- Half of the joint between a drone's leg and its skid; two halves close round both tubes.
- Datum: the point where the tube axes cross at right angles.
- Skid: carbon tube, 10 mm outside, running through without holes.
- Leg: carbon tube, 16 mm outside and 12 mm inside, ending 6.5 mm from the skid's axis. Both walls have an 8 mm wide slot from that end to 12.8 mm, and a 3.1 mm hole at 20 mm. Slot and holes face the two halves.
- Foam sleeves on the skid begin 23 mm to either side of the leg's axis.
- Landing: 47 N up at the skid, with the leg 30° from plumb.
- The skid must neither turn on the leg nor pull off.
- Grass, mud and knocks. 12,000 a year.

Friction alone is a poor lock on a knocked-about skid, so the shell engages the leg's slot and holes. A boss 7.9 mm wide stands in the 8 mm slot, and a 3 mm peg enters the wall by 1.5 mm. They stop the leg from turning or pulling out.

I mould the half in PA6-GF30, with draft from the split. It covers 42 mm of the skid, short of the foam, and grips the leg over 19.5 mm. The shell is about 1.3 mm thick round both tubes.

Three M2.5 screws close the joint: one at each side lug and one through the boss. The halves stop 0.5 mm apart, so they clamp the tubes and not each other.

Each screw seat is a hexagonal pocket that accepts either a nut or a pan head. One shape therefore serves both sides, from one mould.

CAD program (CadQuery, mm):

```python
"""Tee half. Skid along X, strut along +Y; both halves are alike, so each pocket takes a head or a nut."""

from math import radians, tan
import cadquery as cq

TUBE_D = 16
SKID_D = 10
M25_HOLE = 2.7
NUT_POCKET_AF = 5.15
DRAFT = 1
SEAT_DRAFT = 0.6
NUT_POCKET_DEPTH = 1.2
LEAD_IN = 0.5
CLOSING_GAP = 0.5  # between the two tee halves
TEE_RUN_D, TEE_RUN_L = 12.6, 42
TEE_STEM_D, TEE_STEM_H, TEE_FLOOR = 18.6, 26, 6.5
TEE_LUG_AT, TEE_LUG_R, TEE_LUG_H = (12.5, 21.5), 3.8, 3.4
TEE_SCREW_Y, TEE_SCREW_SEAT = 8.8, 6.2
TEE_KEY_W, TEE_PEG_Y, TEE_PEG_D, TEE_PEG_L = 7.9, 20, 3, 1.5
TEE_SCREWS = [(TEE_LUG_AT[0], TEE_LUG_AT[1], TEE_LUG_H - NUT_POCKET_DEPTH), (-TEE_LUG_AT[0], TEE_LUG_AT[1], TEE_LUG_H - NUT_POCKET_DEPTH), (0, TEE_SCREW_Y, TEE_SCREW_SEAT)]


def tee_room():
    """The two tube seats of a tee half, open at their ends, less the key and the peg that stand in the strut's."""
    lean = TUBE_D * tan(radians(DRAFT))
    floor = (
        cq.Workplane("YZ")
        .polyline([(0, -TUBE_D / 2), (TEE_FLOOR - lean, -TUBE_D / 2), (TEE_FLOOR, TUBE_D / 2), (TEE_FLOOR, TUBE_D), (0, TUBE_D)])
        .close()
        .extrude(TUBE_D, both=True)
    )
    key = (
        cq.Workplane("YX", origin=(0, 0, TUBE_D / 2))
        .center(TEE_SCREW_Y / 2, 0)
        .slot2D(TEE_SCREW_Y + TEE_KEY_W, TEE_KEY_W)
        .extrude(TUBE_D, taper=SEAT_DRAFT)
    )
    peg = (
        cq.Workplane("XY", origin=(0, TEE_PEG_Y, TUBE_D / 2 - TEE_PEG_L))
        .circle(TEE_PEG_D / 2)
        .extrude(LEAD_IN + TEE_PEG_L)
        .faces("<Z")
        .chamfer(LEAD_IN)
    )
    skid = cq.Workplane("YZ").circle(SKID_D / 2).extrude(TEE_RUN_L, both=True)
    return cq.Workplane("XZ").circle(TUBE_D / 2).extrude(-TEE_RUN_L).cut(floor).cut(key).cut(peg).union(skid)


split = cq.Workplane("XY", origin=(0, 0, CLOSING_GAP / 2))
stem = cq.Workplane("XZ").circle(TEE_STEM_D / 2).extrude(-TEE_STEM_H)
slope = (  # the stem's foot slopes into the run
    cq.Workplane("YZ")
    .polyline([(0, TEE_RUN_D / 2), (TEE_SCREW_Y, TEE_STEM_D / 2), (TEE_SCREW_Y, TEE_STEM_D), (0, TEE_STEM_D)])
    .close()
    .extrude(TEE_STEM_D, both=True)
)
envelope = split.rect(TEE_RUN_L, 2 * TEE_STEM_H).extrude(TEE_STEM_D, taper=DRAFT)
lugs = (
    cq.Workplane("XY", origin=(0, TEE_LUG_AT[1], CLOSING_GAP / 2))
    .slot2D(2 * TEE_LUG_AT[0] + 2 * TEE_LUG_R, 2 * TEE_LUG_R)
    .extrude(TEE_LUG_H - CLOSING_GAP / 2, taper=DRAFT)
)
half = (
    cq.Workplane("YZ")
    .circle(TEE_RUN_D / 2)
    .extrude(TEE_RUN_L / 2, both=True)
    .union(stem)
    .cut(slope)
    .intersect(envelope)
    .union(lugs)
    .cut(tee_room())
)
for x, y, seat in TEE_SCREWS:
    pocket = (
        cq.Workplane("XY")
        .transformed(offset=(x, y, seat), rotate=(0, 0, 30 if x == 0 else 0))
        .polygon(6, NUT_POCKET_AF, circumscribed=True)
        .workplane(offset=TEE_STEM_D)
        .polygon(6, NUT_POCKET_AF + 2 * TEE_STEM_D * tan(radians(DRAFT)), circumscribed=True)
        .loft(ruled=True)
    )
    hole = cq.Workplane("XY", origin=(x, y, 0)).circle(M25_HOLE / 2).extrude(TEE_STEM_D)
    half = half.cut(pocket).cut(hole)

result = half
```
